- Rotor shaft of a 4,000 rpm servo motor. Positions in mm from the mounting face, pinion side plus.
- Pinion: 14 mm shank, 21 long, pressed into the front end at 61.
- Seal: 20 mm lip at 55, in gear oil.
- Front bearing: bore 25, 23 to 40, held both ways; 0.5 shim and 25 mm circlip in front.
- Rotor core: bore 24, −93 to −3, with a 4 mm plate at each end; 6 × 6 × 70 key at −48.
- Brake hub: bore 20, −138 to −118; 6 × 6 × 14 key at −128; 0.5 shim and circlip behind.
- Rear bearing: bore 15, −164 to −153.
- Resolver: bore 12.7, −170.7 to −197.7; set screw at −195.3, in line with both keys.
- Loads at 71: 2,750 N across, 930 N along at radius 6.65; torque 15 N·m.
- 3,000 a year.

Everything that turns must run true on this one piece, so it is turned from tempered 42CrMo4 bar and its seats are ground. Diameters fall from a 31 mm collar toward the rear, so core, hub, bearing and resolver go on in order. The collar stops the front bearing on one side and the core's plate on the other.

The socket for the pinion ends at 40, where the bearing starts, so the press fit doesn't swell the bearing's seat. The land round it is induction hardened for the seal lip. Its section at the step is the weakest in bending: (2,750 × 22 + 930 × 6.65) / 593 mm³ = 112 MPa, with a 0.8 mm radius there.

Both bearing journals are 0.007 mm tight. The resolver's journal is only 0.01 mm loose, and a flat under the set screw fixes its angle to the keyways. Small reliefs at the ground shoulders clear the wheel.

CAD program (build123d, mm):

```python
"""Shaft. Both keyways and the resolver's flat lie toward +X, so that the resolver keeps its angle to the magnets."""

from math import radians, tan
from build123d import *

LEAD_IN = 0.5
FRONT_BEARING, FRONT_BEARING_AT = (25, 62, 17), 23  # ISO 15 size 6305
REAR_BOSS_AT = -173
REAR_BEARING = (15, 35, 11)
REAR_BEARING_AT = -164
STACK_L = 90
STACK_FRONT_AT = -3
STACK_AT = STACK_FRONT_AT - STACK_L
CORE_BORE = 24
CORE_KEY_L = 70
CORE_KEY_AT = STACK_AT + STACK_L / 2
BALANCE_T = 4
SHAFT_FRONT_AT = 61
SHAFT_REAR_AT = -198.5
SEAL_BORE = 20
SHAFT_COLLAR_D, SHAFT_NECK_D, SHAFT_STEP_D, SHAFT_STEP_AT, SHAFT_STEP_R = 31, 23.5, 24.9, 49, 0.8
CLIP_T, CLIP_GROOVE_W, HUB_GROOVE_D, FRONT_GROOVE_D = 1.2, 1.3, 19, 23.9  # DIN 471 grooves
HUB_D = 20
HUB_AT = -118
HUB_L = 20
KEY_W = 6
KEY_L = 14
KEY_DEEP = 3.5
KEY_AT = HUB_AT - HUB_L / 2
SHIM_T = 0.5
RELIEF_W = 1
RELIEF_DEEP = 0.2
FLAT_L, FLAT_DEEP = 4, 0.4  # under the resolver's set screw
RESOLVER_SLIP = 0.01  # journal g5, so that the set screw leaves the resolver's rotor running true
BEARING_TIGHT = 0.007
KEY_TIGHT = 0.02
SLIP = 0.03
BOND = 0.04
SHANK_D, SHANK_L, SOCKET_RELIEF_W = 14, 21, 1.5  # the socket ends before the bearing's seat begins
CENTRE_D, CENTRE_PILOT_D = 4.2, 2
RESOLVER_FLANGE_T = 2.5
RESOLVER_BORE = 12.7
RESOLVER_AT = REAR_BOSS_AT + RESOLVER_FLANGE_T - 0.2  # the shoulder that the resolver's hub stops on; the resolver's flange stands 0.2 proud of its recess in the rear housing
SET_SCREW_AT = -195.3


def turned(points, radii=None):
    """A solid of revolution about Z from (radius, z) corners; radii rounds corners by their number."""
    with BuildPart() as part:
        with BuildSketch(Plane.XZ) as section:
            with BuildLine():
                Polyline(*points, close=True)
            make_face()
            for k, r in (radii or {}).items():
                fillet(section.vertices().sort_by_distance((*points[k], 0))[0], r)
        revolve(axis=Axis.Z)
    return part.part


def ring(outer, inner, z0, z1, edge=0):
    """A ring from z0 up to z1, with its edges chamfered."""
    with BuildPart() as part:
        with BuildSketch(Plane.XY.offset(z0)):
            Circle(outer / 2)
            Circle(inner / 2, mode=Mode.SUBTRACT)
        extrude(amount=z1 - z0)
        if edge:
            chamfer(part.edges().filter_by(GeomType.CIRCLE), edge)
    return part.part


FRONT_STOP_AT = FRONT_BEARING_AT + FRONT_BEARING[2]
JOURNAL_D, REAR_JOURNAL_D, CORE_SEAT_D = FRONT_BEARING[0] + BEARING_TIGHT, REAR_BEARING[0] + BEARING_TIGHT, CORE_BORE - BOND
LAND_D = SEAL_BORE - SLIP
HUB_SEAT_D = HUB_D - SLIP
RESOLVER_SEAT_D = RESOLVER_BORE - RESOLVER_SLIP
CORE_STOP_AT, CORE_END_AT, REAR_STOP_AT = STACK_FRONT_AT + BALANCE_T, STACK_AT - BALANCE_T - 2, REAR_BEARING_AT + REAR_BEARING[2]
FRONT_CLIP_AT, HUB_CLIP_AT = FRONT_STOP_AT + SHIM_T, HUB_AT - HUB_L - SHIM_T - CLIP_T  # each shim holds its circlip against the groove's far wall
CLIP_GROOVES = [(FRONT_GROOVE_D, FRONT_CLIP_AT + CLIP_T - CLIP_GROOVE_W), (HUB_GROOVE_D, HUB_CLIP_AT)]
KEYWAYS = [(CORE_BORE, CORE_KEY_AT, CORE_KEY_L), (HUB_D, KEY_AT, KEY_L)]
SOCKET_AT, FLAT_R = SHAFT_FRONT_AT - SHANK_L, RESOLVER_SEAT_D / 2 - FLAT_DEEP
REAR_SHOULDERS = [(RESOLVER_SEAT_D, RESOLVER_AT), (REAR_JOURNAL_D, REAR_STOP_AT), (HUB_SEAT_D, HUB_AT), (CORE_SEAT_D, CORE_STOP_AT)]


def centre_hole():
    """A DIN 332 centre, from z = 0 toward +Z."""
    cone = (CENTRE_D - CENTRE_PILOT_D) / 2 / tan(radians(30))
    return turned([(0, 0), (CENTRE_D / 2, 0), (CENTRE_PILOT_D / 2, cone), (CENTRE_PILOT_D / 2, 4), (0, 4 + CENTRE_PILOT_D / 2 / tan(radians(70)))])


c = LEAD_IN
steps = [(0, SHAFT_FRONT_AT), (LAND_D - 1.2, SHAFT_FRONT_AT), (LAND_D, SHAFT_FRONT_AT - 1), (LAND_D, SHAFT_STEP_AT),  # seal land
         (SHAFT_STEP_D - 2 * c, SHAFT_STEP_AT), (SHAFT_STEP_D, SHAFT_STEP_AT - 2 * c), (SHAFT_STEP_D, FRONT_CLIP_AT),
         (JOURNAL_D, FRONT_CLIP_AT), (JOURNAL_D, FRONT_BEARING_AT),  # front bearing
         (SHAFT_COLLAR_D - 2 * c, FRONT_BEARING_AT), (SHAFT_COLLAR_D, FRONT_BEARING_AT - c), (SHAFT_COLLAR_D, CORE_STOP_AT),
         (CORE_SEAT_D, CORE_STOP_AT), (CORE_SEAT_D, CORE_END_AT + 1), (SHAFT_NECK_D, CORE_END_AT), (SHAFT_NECK_D, HUB_AT),  # rotor core
         (HUB_SEAT_D, HUB_AT), (HUB_SEAT_D, REAR_STOP_AT + c), (HUB_SEAT_D - 2 * c, REAR_STOP_AT),  # brake hub
         (REAR_JOURNAL_D, REAR_STOP_AT), (REAR_JOURNAL_D, RESOLVER_AT + c), (REAR_JOURNAL_D - 2 * c, RESOLVER_AT),  # rear bearing
         (RESOLVER_SEAT_D, RESOLVER_AT), (RESOLVER_SEAT_D, SHAFT_REAR_AT + c), (RESOLVER_SEAT_D - 2 * c, SHAFT_REAR_AT), (0, SHAFT_REAR_AT)]
with BuildPart() as part:
    add(turned([(d / 2, z) for d, z in steps], {3: SHAFT_STEP_R}))
    for d, z in CLIP_GROOVES:
        add(ring(d + 3, d, z, z + CLIP_GROOVE_W), mode=Mode.SUBTRACT)
    # Reliefs for the grinding wheel
    for d, z in [(JOURNAL_D, FRONT_BEARING_AT), *((d, z - RELIEF_W) for d, z in REAR_SHOULDERS)]:
        add(ring(d + 1, d - 2 * RELIEF_DEEP, z, z + RELIEF_W), mode=Mode.SUBTRACT)
    # The pinion's socket: the shank stops on its floor
    r, relief = SHANK_D / 2, SOCKET_AT + SOCKET_RELIEF_W
    add(turned([(0, SHAFT_FRONT_AT), (r + c, SHAFT_FRONT_AT), (r, SHAFT_FRONT_AT - c), (r, relief), (r + RELIEF_DEEP, relief), (r + RELIEF_DEEP, SOCKET_AT), (0, SOCKET_AT)]), mode=Mode.SUBTRACT)
    with Locations((0, 0, SHAFT_REAR_AT)):
        add(centre_hole(), mode=Mode.SUBTRACT)
    for d, z, length in KEYWAYS:
        with BuildSketch(Plane.YZ.offset(d / 2 - KEY_DEEP)):
            with Locations((0, z)):
                SlotOverall(length, KEY_W - KEY_TIGHT, rotation=90)
        extrude(amount=KEY_W, mode=Mode.SUBTRACT)
    with Locations((FLAT_R, 0, SET_SCREW_AT)):
        Box(1, RESOLVER_BORE, FLAT_L, align=(Align.MIN, Align.CENTER, Align.CENTER), mode=Mode.SUBTRACT)

result = part.part
```
